This is the body that slides along a vial carrier and holds its lift. x is measured from the lift screw, y down, z forward.

- Guide rods, 6 mm, along x at (y, z) = (16.5, 91.5) and (132, 65.5), with bushes 9 × 4 mm and toothed 10 mm retaining rings.
- Slide nut: floats across its screw on two 4.5 mm posts at x = 19.5, z = 55.2 and 71.8, ending at y = 16.6.
- Lift screw at z = 91.5, upright, put in from the front; bearings 4 × 9 × 4, shoulders at y = 34.5 and 150. Lift rods, 6 mm, at x = ±23.5.
- Lift motor: axis x = −47.2, z = 68, face at y = 33; its 13 mm pulley passes upward. Its can is 35 mm wide, with M3 screws at (x, z) = (−26.4, 65.1) and (−68.0, 70.9). Above the upper support a 77-tooth GT2 belt joins its 16 teeth to a 32-tooth pulley on the lift screw.
- Circuit board, against the rear at z = 52: two 2.2 mm tapping screws at (x, y) = (−11, 33.7) and (7, 33.7).
- Cable guide, on the side face at x = 34: three 3 mm studs, heat-staked through the wall at (y, z) = (56, 58), (112, 58) and (145, 77).

Between the lift's end supports 113 mm must stay free, save for a 2 mm stop under the upper one: the slider is 55 mm high there and travels 55 mm. A collision pushes 45 N up, 214 mm in front of the screw. Room: x −76 to 46, y 5 to 157, z 48 to 108. Solvent drips. 4,000 a year.

So many seats in fixed relation call for one piece. Milled aluminium would cost too much at this volume; glass-filled PBT moulds the whole body, is stiff and stands solvents. The seats are bored and reamed afterwards, since moulding cannot hold their alignment.

The collision's moment, 45 × 214 = 9,630 N mm, goes to rods 115.5 mm apart as 83 N each. A 3 mm side wall, a 2.6 mm rib and two 4.3 mm shelves form a frame round the lift, and a 2.5 mm wing carries the far bush. The upper rod's two bushes stand about 100 mm apart. The lower one sits in a slot with 0.8 mm of travel in height, so rod spacing cannot jam it.

The mould parts in the plane of the lift screw, with slides for the faces across the pull. Slots 5.7 mm wide let the screw's thinner ends in from the front. A 13.8 mm hole passes the motor's pulley. The main inner corners have 1.4 mm fillets.

The part in build123d (millimetres):

```python
"""Carriage."""

import math
from build123d import *

DRAFT, RIB_DRAFT = 1, 0.6
TIGHT = 0.04
NUT_POST, NUT_FLOAT = 4.5, 0.4  # the posts that a lead nut floats on, and its play each way across its screw
STAKE_PLAY = 0.1  # of a stud in its hole, before it is staked
M3_CLEAR = 3.4
PILOT_SMALL = 1.9
ROD_D = 6
UPPER_ROD, LOWER_ROD = (16.5, 91.5), (132, 65.5)  # y, z
CARRIAGE_BOARD_HOLES = ((-11, 33.7), (7, 33.7))
CAN_D = 35
EAR, EAR_R = 21, 4
BELT_PITCH = 2
MOTOR_TEETH = 16
SCREW_TEETH = 32
Z_BELT = 77
MOTOR_FLANGE_D = 13


def pitch_radius(teeth):
    return teeth * BELT_PITCH / (2 * math.pi)


def belt_centres(belt, one, other):
    """The distance at which a belt of so many teeth lies tight on two pulleys."""
    free = BELT_PITCH * (belt - (one + other) / 2)
    return (free + math.sqrt(free**2 - 8 * (pitch_radius(one) - pitch_radius(other)) ** 2)) / 4


X_SCREW = (11.5, 63.5)
Z_BEARING = (4, 9, 4, 5.6)
X_NUT_X = 19.5
X_NUT_SCREWS = 8.3
X_NUT_FOOT = (17, 20)
X_NUT_POSTS = (X_NUT_FOOT[0] - NUT_FLOAT, X_NUT_FOOT[1] + NUT_FLOAT)  # their ends and their shoulders
SPLIT = UPPER_ROD[1]  # parting plane; the lift screw and its rods lie in it
SIDE_X, SIDE_T, WING_X, WING_T, RIB_X = 34, 3, -72, 2.5, (-33.4, -30.8)
WING_KNEE, WING_FOOT, CARRIAGE_FILLET = 68, 135, 1.4
SHELF, LOW_SHELF = (31.2, 35.5), (149, 153.3)
CARRIAGE_REAR, CARRIAGE_FRONT, LOW_SHELF_REAR = 52, 100, 81
BOSS_D, BUSH_D, BUSH_L = 13, 9, 4
RETAINER_D = 10
BUSH_DEPTH = 1.3
ROD_PASS = ROD_D + 1.4
X_BOSSES, BOSS_POCKETS = ((-71, -59), (27.5, 36)), ((-68.5, -61.5), (27, 31))
LOW_BOSS_D, LOW_BOSS_X, FLOAT, FLOAT_W = 14, 38, 0.8, BUSH_D + 0.04  # a floating bush's free play along its slot, and the slot's width
Z_ROD_X = 23.5
Z_ROD_SEATS = (ROD_D + 0.02, ROD_D - 0.03)
Z_SEATS = (SHELF[1] - 1, LOW_SHELF[0] + 1)  # the bearings' shoulders
Z_MOTOR_Y, Z_MOTOR_Z, Z_MOTOR_TURN = 33, 68, 8
Z_MOTOR_PASS = MOTOR_FLANGE_D + 0.8  # the shelf's hole passes the motor's pulley
Z_MOTOR_X = -math.sqrt(belt_centres(Z_BELT, MOTOR_TEETH, SCREW_TEETH) ** 2 - (SPLIT - Z_MOTOR_Z) ** 2)
Z_EARS = [(Z_MOTOR_X + s * EAR * math.cos(math.radians(Z_MOTOR_TURN)), Z_MOTOR_Z - s * EAR * math.sin(math.radians(Z_MOTOR_TURN))) for s in (1, -1)]
VISOR, VISOR_H = (-15, 11.5, 103.2, 105.2), 10.7  # x and z limits; it covers the lift's pulley
GUIDE_PEGS, GUIDE_STUD = ((56, 58), (112, 58), (145, 77)), (3, 4.6, 0.7)
Z_NUT_SCREWS = 10
CUT = Mode.SUBTRACT


def at_x(x):
    """A sketch plane across x: it draws y and z, and extrudes toward +x."""
    return Plane.YZ.offset(x)


def at_y(y):
    """A sketch plane across y: it draws x and z, and extrudes toward -y."""
    return Plane.XZ.offset(-y)


def at_z(z):
    return Plane.XY.offset(z)


def polar(r, angle, centre=(0, 0)):
    return centre[0] + r * math.cos(math.radians(angle)), centre[1] + r * math.sin(math.radians(angle))


def patch(u0, u1, v0, v1, r=0, mode=Mode.ADD):
    """A rectangle between limits."""
    with Locations(((u0 + u1) / 2, (v0 + v1) / 2)):
        if r:
            RectangleRounded(abs(u1 - u0), abs(v1 - v0), r, mode=mode)
        else:
            Rectangle(abs(u1 - u0), abs(v1 - v0), mode=mode)


def discs(places, d, mode=Mode.ADD):
    with Locations(*places):
        Circle(d / 2, mode=mode)


def outline(*corners, mode=Mode.ADD):
    """A polygon; a corner with a third number is rounded by it."""
    face = Face(Wire.make_polygon([c[:2] for c in corners]))
    for c in corners:
        if len(c) > 2:
            face = face.fillet_2d(c[2], [face.vertices().sort_by_distance(c[:2])[0]])
    add(face if face.normal_at().Z > 0 else -face, mode=mode)


def wrap(*circles, mode=Mode.ADD):
    """The outline of a band drawn tight round circles (x, y, r), given anticlockwise."""
    runs = []
    for a, b in zip(circles, circles[1:] + circles[:1]):
        turn = math.degrees(math.atan2(b[1] - a[1], b[0] - a[0]) - math.acos((a[2] - b[2]) / math.dist(a[:2], b[:2])))
        runs.append((turn, polar(a[2], turn, a), polar(b[2], turn, b)))
    edges = []
    for c, before, after in zip(circles, runs[-1:] + runs, runs):
        middle = polar(c[2], before[0] + (after[0] - before[0]) % 360 / 2, c)
        edges += [Edge.make_three_point_arc(before[2], middle, after[1]), Edge.make_line(*after[1:])]
    add(Face(Wire(edges)), mode=mode)


def pins(plane, places, d, length, draft=0, mode=Mode.ADD):
    """Round bosses or holes from a plane; draft narrows them away from it."""
    end = d / 2 - abs(length) * math.tan(math.radians(draft))
    for place in places:
        seat = Plane(plane.from_local_coords(place), plane.x_dir, plane.z_dir * math.copysign(1, length))
        add(Solid.make_cone(d / 2, end, abs(length), seat) if draft else Solid.make_cylinder(d / 2, abs(length), seat), mode=mode)


def edges_at(builder, *points):
    """The edge that passes nearest to each point."""
    return [builder.edges().sort_by(lambda edge: edge.distance_to(point))[0] for point in points]


def lead_in(plane, places, d, depth=0.4):
    """A chamfer at the mouths of holes that run from a plane the way of depth."""
    pins(plane, places, d + 2 * abs(depth), depth, 45, CUT)


def bush_seat(face, way, floating, stock):
    """At a plane's origin: the retainer's counterbore, then the bush's seat, or its slot along the plane's x. stock: a side, for machining."""
    mouth, centre = face.offset(way * BUSH_DEPTH), [(0, 0)]
    pins(face, centre, RETAINER_D, way * BUSH_DEPTH, mode=CUT)
    lead_in(face, centre, RETAINER_D, way * 0.3)
    if floating:
        with BuildSketch(mouth) as slot:
            SlotCenterToCenter(FLOAT, FLOAT_W - 2 * stock)
        extrude(slot.sketch, amount=way * (BUSH_L + 0.1), mode=CUT)
    else:
        pins(mouth, centre, BUSH_D - TIGHT - 2 * stock, way * BUSH_L, mode=CUT)
        lead_in(mouth, centre, BUSH_D - TIGHT, way * 0.3)


X = Vector(1, 0, 0)
Y = Vector(0, 1, 0)


def wall(x0, x1, y0, y1, rear, front):
    """A wall of the carriage, drafted both ways from the parting plane."""
    for depth in (rear - SPLIT, front - SPLIT):
        with BuildSketch(at_z(SPLIT)) as section:
            patch(x0, x1, y0, y1)
        if depth:
            extrude(section.sketch, amount=depth, taper=RIB_DRAFT)


def motor_footprint():
    """The recess in which the Z motor's flange lies."""
    wrap((*Z_EARS[0], EAR_R + 1), (Z_MOTOR_X, Z_MOTOR_Z, CAN_D / 2 + 0.7), (*Z_EARS[1], EAR_R + 1), (Z_MOTOR_X, Z_MOTOR_Z, CAN_D / 2 + 0.7))


WING = ((WING_X, SHELF[0]), (RIB_X[0] + 1, SHELF[0]), (RIB_X[0] + 1, WING_FOOT), (WING_X, WING_KNEE))
X_NUT_PLACES = [(X_NUT_X, X_SCREW[1] + s * X_NUT_SCREWS) for s in (-1, 1)]
X_SEATS = (Plane((X_BOSSES[0][0], *UPPER_ROD), Y, -X), Plane((X_BOSSES[1][1], *UPPER_ROD), Y, X), Plane((LOW_BOSS_X, *LOWER_ROD), Y, X))  # the last one floats


def lift_slot():
    discs([(0, SPLIT)], Z_BEARING[1] - 1.8)
    patch(-2.85, 2.85, SPLIT, VISOR[3] + 1)


stock = 0

top, bottom, lift = at_y(SHELF[0]), at_y(LOW_SHELF[1]), [(0, SPLIT)]
with BuildPart() as carriage:
    wall(SIDE_X - SIDE_T, SIDE_X + 2, SHELF[0] - 2, LOW_SHELF[1] + 2, CARRIAGE_REAR, CARRIAGE_FRONT)
    wall(WING_X, SIDE_X + 2, SHELF[0] - 2, SHELF[1], CARRIAGE_REAR, SPLIT + WING_T)
    wall(RIB_X[0], SIDE_X + 2, SHELF[0] - 2, SHELF[1], SPLIT, CARRIAGE_FRONT)
    wall(RIB_X[0], SIDE_X + 2, LOW_SHELF[0], LOW_SHELF[1] + 2, LOW_SHELF_REAR, CARRIAGE_FRONT)
    wall(*RIB_X, SHELF[0] - 2, LOW_SHELF[1] + 2, SPLIT - 8, CARRIAGE_FRONT)
    wall(VISOR[0], VISOR[1], SHELF[0] - 2, SHELF[0] + 2.4, SPLIT, VISOR[3])
    wall(Z_NUT_SCREWS, Z_NUT_SCREWS + 2.5, SHELF[0], SHELF[1] + 2, SPLIT - 3, SPLIT + 3)  # the lift's upper stop
    wall(WING_X, WING_X + WING_T, SHELF[0] - 2, WING_KNEE, SPLIT - 9, SPLIT)
    with BuildSketch(at_z(SPLIT)):
        outline(*WING)
    extrude(amount=WING_T)
    pins(at_z(SPLIT), CARRIAGE_BOARD_HOLES, 5.6, CARRIAGE_REAR - SPLIT, RIB_DRAFT)
    split(bisect_by=at_x(SIDE_X), keep=Keep.BOTTOM)
    split(bisect_by=top, keep=Keep.BOTTOM)
    split(bisect_by=bottom, keep=Keep.TOP)
    # fillets round the lift's opening, behind the wing and in front of it
    middle, walls = (SHELF[1] + WING_KNEE) / 2, (WING_X + WING_T, RIB_X[0])
    fillet(edges_at(carriage, *((x, y, SPLIT + z) for x in (RIB_X[1], SIDE_X - SIDE_T) for y in (SHELF[1], LOW_SHELF[0]) for z in (-4, 4))), CARRIAGE_FILLET)
    fillet(edges_at(carriage, (sum(walls) / 2, SHELF[1], SPLIT), *((x, y, z) for x in walls for y, z in ((middle, SPLIT), (SHELF[1], SPLIT - 4)))), CARRIAGE_FILLET)
    fillet(edges_at(carriage, (RIB_X[0], middle, SPLIT + WING_T)), CARRIAGE_FILLET)
    with BuildPart() as edging:  # rim behind the wing's edge
        inner = ((WING_X + WING_T - 0.5, WING_KNEE - 2), (RIB_X[0] + 1, WING_FOOT - 5))
        with BuildSketch(at_z(SPLIT)):
            outline(*WING)
        extrude(amount=WING_T)
        with BuildSketch(at_z(SPLIT)):
            outline(WING[3], *inner, WING[2])
        extrude(amount=-3)
        fillet(edges_at(edging, (*(sum(ends) / 2 for ends in zip(*inner)), SPLIT)), WING_T / 2)
    with BuildSketch(top):
        patch(VISOR[0] + 0.2, VISOR[1] - 0.2, *VISOR[2:])
    extrude(amount=VISOR_H, taper=RIB_DRAFT)
    # bosses of the X bushes, on pedestals that are cored from the front
    for (a, b), pocket, way in zip(X_BOSSES, BOSS_POCKETS, (1, -1)):
        mouth, back = at_x(a if way > 0 else b), SPLIT - BOSS_D / 2
        with BuildSketch(at_x(a)):
            discs([UPPER_ROD], BOSS_D)
            outline((UPPER_ROD[0], back), (SHELF[0], back - 0.2), (SHELF[0], SPLIT + WING_T), (UPPER_ROD[0], SPLIT + WING_T))
        extrude(amount=min(b, SIDE_X) - a)
        pins(at_x(a), [UPPER_ROD], BOSS_D, b - a)
        with BuildSketch(at_z(back + 3)):
            patch(*pocket, UPPER_ROD[0] + BOSS_D / 2 + 0.2, SHELF[0])
        extrude(amount=BOSS_D, taper=-RIB_DRAFT, mode=CUT)
        pins(mouth, [UPPER_ROD], ROD_PASS, way * (b - a), mode=CUT)
        with BuildSketch(at_z(SPLIT - BOSS_D)):  # draft on the inner face
            inner, high = b if way > 0 else a, UPPER_ROD[0] - BOSS_D / 2
            outline((inner, SHELF[0]), (inner, high), (inner - way * (SHELF[0] - high) * math.tan(math.radians(RIB_DRAFT)), high))
        extrude(amount=2 * BOSS_D, mode=CUT)
    pins(at_x(SIDE_X), [LOWER_ROD], LOW_BOSS_D, LOW_BOSS_X - SIDE_X, DRAFT)
    pins(at_x(LOW_BOSS_X), [LOWER_ROD], ROD_PASS, SIDE_X - SIDE_T - LOW_BOSS_X, mode=CUT)
    for seat in X_SEATS:
        bush_seat(seat, -1, seat is X_SEATS[2], stock)
    pins(at_x(SIDE_X), GUIDE_PEGS, GUIDE_STUD[0] + STAKE_PLAY, -SIDE_T - 0.5, mode=CUT)
    # posts of the X nut, and the seat of the Z motor
    pins(top, X_NUT_PLACES, 6, SHELF[0] - X_NUT_POSTS[1], DRAFT)
    pins(at_y(X_NUT_POSTS[1]), X_NUT_PLACES, NUT_POST, X_NUT_POSTS[1] - X_NUT_POSTS[0], RIB_DRAFT)
    pins(at_y(X_NUT_POSTS[0]), X_NUT_PLACES, PILOT_SMALL, -14, RIB_DRAFT, CUT)
    with BuildSketch(at_y(Z_MOTOR_Y)):
        motor_footprint()
    extrude(amount=-3.5, mode=CUT)
    pins(at_y(Z_MOTOR_Y), Z_EARS, M3_CLEAR, Z_MOTOR_Y - SHELF[0], mode=CUT)
    pins(at_y(Z_MOTOR_Y), [(Z_MOTOR_X, Z_MOTOR_Z)], Z_MOTOR_PASS, 3, mode=CUT)
    pins(at_z(CARRIAGE_REAR), CARRIAGE_BOARD_HOLES, PILOT_SMALL, 7, RIB_DRAFT, CUT)
    # the lift screw enters by slots from the front; its bearings and the rods come from outside
    for face, seat, rod, way in zip((top, bottom), (Z_SEATS[0] - SHELF[0], LOW_SHELF[1] - Z_SEATS[1]), Z_ROD_SEATS, (-1, 1)):
        pins(face, [(s * Z_ROD_X, SPLIT) for s in (-1, 1)], rod - 2 * stock, way * 5, mode=CUT)
        pins(face, lift, Z_BEARING[1] - TIGHT - 2 * stock, way * seat, mode=CUT)
        lead_in(face, lift, Z_BEARING[1] - TIGHT, way * 0.4)
        lead_in(face, [(s * Z_ROD_X, SPLIT) for s in (-1, 1)], rod, way * 0.4)
        with BuildSketch(face):
            lift_slot()
        extrude(amount=way * 5, mode=CUT)
    with BuildSketch(top):
        lift_slot()
    extrude(amount=VISOR_H, taper=-RIB_DRAFT, mode=CUT)

result = carriage.part
```
